Needed: the cover of a lever tap on a hot water urn. It closes the valve's chamber, guides the stem and takes the spring. Heights are from the tap body's top face.

- Tap body: 29 across at the top, with an M24 x 1 thread from -8 to -1.5.
- A silicone cup's rim, 22.4 across and 1.85 thick, lies on a ledge at -9.5 and is to be squeezed to 1.5. The cup's fold, 18.4 across, rises inside the rim.
- The stem is 6 across and slides upright. Its collar, 8 across, has its top at 1.7 and must be stopped after 4.8 of lift.
- The spring is 11 across, stands at -17 and must be 23.5 long when shut; 29 N, rising to 42 N.
- The lever's foot, 18 by 15, hangs at 10.3 when shut and rolls on this part to lift the stem.
- Hot and wet; 20,000 a year.

The lever's foot rolls on it under 30 to 40 N, hot, all day, so I choose glass-filled nylon for stiffness and wear.

A wide skirt comes down on the tap body's top face and stops there. That fixes the height of everything else, however hard the bonnet is tightened. The threaded spigot ends 8 mm below that face and leaves the cup's rim its 1.5 mm. Its bore is about 19 mm, which clears the rolling fold.

The top is a disc 3.5 mm thick. Its underside, at 6.5 mm, is both the spring's seat and the stop for the stem's collar: 6.5 - 1.7 = 4.8 mm. Its upper face, at 10 mm, lies 0.3 mm under the lever's foot, so when shut the whole spring force goes to the seat. The stem's hole has 0.15 mm of play on each side.

It is moulded, and its thread is cut on a lathe.

The part in CadQuery (millimetres):

```python
"""Tap bonnet. z = 0 lies 16 below the tap body's top face, which is at TAP_TOP."""

import cadquery as cq

TAP_TOP = 16
BONNET_TOP = 26
LEDGE_Z = 6.5
SPRING_TOP = 22.5
CUP_RIM = 1.5
BONNET_THREAD = (24, 1)
STEM_D = 6


def outline(*corners):
    """A flat shape through corners (x, y) or (x, y, radius)."""
    points = [corner[:2] for corner in corners]
    shape = cq.Sketch().polygon(points + points[:1])
    for x, y, radius in [corner for corner in corners if len(corner) == 3]:
        shape = shape.reset().vertices(cq.selectors.NearestToPointSelector((x, y, 0))).fillet(radius)
    return shape.reset()


def turned(*corners):
    """Revolves an outline of (radius, height) about the upright axis."""
    return cq.Workplane("XZ").placeSketch(outline(*corners)).revolve(360, (0, 0, 0), (0, 1, 0))


r, end, top, guide = BONNET_THREAD[0] / 2, LEDGE_Z + CUP_RIM, BONNET_TOP - 1, STEM_D / 2 + 0.15
bonnet = turned(
    (guide, SPRING_TOP), (guide, BONNET_TOP), (10.5, BONNET_TOP, 0.5), (11, top), (16.5, top, 1.2), (15.5, TAP_TOP), (13.6, TAP_TOP), (13.4, SPRING_TOP - 1),
    (r + 0.08, SPRING_TOP - 1), (r - 0.05, end + 1.7), (r - 0.7, end + 1), (r - 0.75, end), (9.6, end), (9.4, SPRING_TOP, 1))

result = bonnet
```
